Two fibre-optic amplifiers ride on a moving robot tool, beside its vertical spine. This part carries them.

- Spine: 40 mm wide and 40 mm deep, with a 10 mm slot up the middle of its back for M5 nuts that are 13 mm long.
- Each amplifier is 44 mm long, 15 mm wide and 26 mm high, and weighs 22 g. Two M3 × 20 screws, 28 mm apart on its centre line, go in from its display side and stand 4 mm out of its base.
- Both displays face forward, and the amplifiers stand left of the spine, lying level.
- The robot's mounting plane is 12 mm behind the spine's back. Nothing here, screw heads included, may pass it.
- Acceleration 20 m/s². Twenty are needed a year.

The amplifiers need a tongue that reaches out sideways from the spine's back, so that they stand beside the spine and face forward. A flat plate does it: 84 × 34 × 4 mm in 5052-H32, laser-cut, then drilled and tapped.

Two M5 screws in the spine's slot hold it. They sit 16 mm apart, which leaves 3 mm between their 13 mm nuts, and two of them stop the plate from turning. Plate and screw heads stand 4 + 5 = 9 mm behind the spine, inside the 12 mm.

The amplifiers' centre is 44 mm from the spine's centre line, so their inner ends clear its side by 2 mm. They lie one above the other at 17 mm pitch, with 2 mm between them.

The 4 mm thickness takes the whole 4 mm of each M3 screw in thread, so no nuts are needed and no screw end stands out behind.

The model, in CadQuery:

```python
"""Amplifier plate."""

import cadquery as cq

CLEAR = {3: 3.4, 4: 4.5, 5: 5.5, 6: 6.6}
AMP_X = -44
AMP_PITCH = 17
AMP_SCREWS = (-14, 14)
AMP_PLATE = (-66, 18, 34, 4)
AMP_PLATE_SCREWS = (-8, 8)
AMP_HOLES = [(AMP_X + x, y) for y in (AMP_PITCH / 2, -AMP_PITCH / 2) for x in AMP_SCREWS]

left, right, height, t = AMP_PLATE
plate = (
    cq.Workplane("XY")
    .center((left + right) / 2, 0)
    .rect(right - left, height)
    .extrude(t)
    .edges("|Z")
    .fillet(3)
)
plate = plate.cut(
    cq.Workplane("XY")
    .pushPoints([(0, y) for y in AMP_PLATE_SCREWS])
    .circle(CLEAR[5] / 2)
    .extrude(t)
)
plate = plate.cut(cq.Workplane("XY").pushPoints(AMP_HOLES).circle(1.5).extrude(t))

result = plate
```
